Inside the closed foot of a robot runs a toothed drive belt. A mechanic reaches it through a window in the foot's front face; the rest of the time the window must be shut.

- Window: 144 mm wide, 104 mm high. Take its centre as datum.
- Four M8 threads in the cast iron, at ±82 mm sideways and ±38 mm up and down.
- The flat face around it is free for ±105 mm sideways and ±70 mm in height.
- Keeps fingers and carton dust away from the belt. It may be removed only with a tool.
- Stands at boot height: a kick of 500 N in the middle must not dent it.
- Handled with bare hands at service.
- 200 pieces a year.

A flat cover is enough, laser-cut from DC01 sheet. The kick sets its thickness. Taken as a strip 100 mm wide across the 104 mm span, 3 mm sheet sees 500 × 104 / 4 / (100 × 3² / 6) = 87 N/mm², below the steel's yield. At 1.5 mm it would be four times that, and the cover would stay bent.

At 196 by 120 mm it laps the window by 26 mm at the sides and 8 mm above and below. The wider sides hold the screws: 9 mm holes stand 16 mm in from the edge, and their rims clear the window by 5.5 mm.

Corners have an 8 mm radius, and tumbling takes the sharpness off the cut edges before powder coating.

The part in build123d (millimetres):

```python
"""Belt hatch."""

from collections import namedtuple
from functools import cache
from build123d import *

UP = (0, 0, 1)
CLEARANCE = {3: 3.4, 4: 4.5, 5: 5.5, 6: 6.6, 8: 9, 12: 13.5}  # ISO 273, medium
COUNTERBORE = {4: 8, 5: 10, 6: 11, 8: 14}
Holes = namedtuple("Holes", "spots out d depth through screw pitch reamed sunk cone seat", defaults=(True, 0, 0, False, 0, 0, 0))


def clear(spots, out, m, depth, sunk=0, countersunk=False):
    """Holes that screws of size m pass through."""
    return Holes(spots, out, CLEARANCE[m], depth, True, m, sunk=sunk, cone=round(2.24 * m, 2) * countersunk)


def grid(xs, ys, zs):
    return [(x, y, z) for x in xs for y in ys for z in zs]


def both(*values):
    return sorted({side * v for v in values for side in (-1, 1)})


PANEL = 3
HATCH = (196, 120, 8)
HATCH_HOLES = {"foot": clear(grid(both(82), both(38), [PANEL]), UP, 8, PANEL)}


def outline(points, radius=0, plane=Plane.XY):
    """A polygon with rounded corners."""
    turn = sum(a[0] * b[1] - a[1] * b[0] for a, b in zip(points, [*points[1:], points[0]]))
    with BuildSketch(plane) as sketch:
        Polygon(*(points if turn > 0 else points[::-1]), align=None)
        if radius:
            fillet(sketch.vertices(), radius)
    return sketch.sketch


def oblong(length, width, corner, at=Pos()):
    with BuildSketch(Plane(at)) as sketch:
        RectangleRounded(length, width, corner)
    return sketch.sketch


def drill_depth(holes):
    """How deep the drill's full diameter goes: past the thread, or past the reamer."""
    return holes.depth + (1 if holes.through else 3 * holes.pitch + 2 * holes.reamed)


def drill_size(holes):
    return round(round(holes.d, 1) - holes.pitch - (0.25 if holes.d > 13 else 0.2) * holes.reamed, 2)


def seat_size(holes):
    return holes.seat or COUNTERBORE[holes.screw]


def drill(*patterns):
    """Drills, counterbores, countersinks, reams or taps each pattern in the part that is being built."""
    tools = []
    for holes in patterns:
        r, core, end = holes.d / 2, drill_size(holes) / 2, drill_depth(holes)
        if holes.sunk:
            mouth = [(seat_size(holes) / 2, 1), (seat_size(holes) / 2, -holes.sunk), (r, -holes.sunk)]
        else:
            mouth = [(holes.cone / 2 + 1, 1), (r, r - holes.cone / 2)] if holes.cone else [(r, 1)]
        step = [(r, -holes.depth), (core, -holes.depth)] if core < r else []
        floor = [(r, -end), (0, -end)] if holes.through else [*step, (core, -end), (0, -end - 0.6 * core)]
        with BuildPart(mode=Mode.PRIVATE) as tool:
            revolve(outline([(0, 1), *mouth, *floor], plane=Plane.XZ), Axis.Z)
        tools += [Plane(spot, z_dir=holes.out) * tool.solid() for spot in holes.spots]
    add(tools, mode=Mode.SUBTRACT, clean=False)


@cache
def make_belt_hatch():
    with BuildPart() as hatch:
        extrude(oblong(*HATCH), PANEL)
        drill(*HATCH_HOLES.values())
    return hatch.part


result = make_belt_hatch()
```
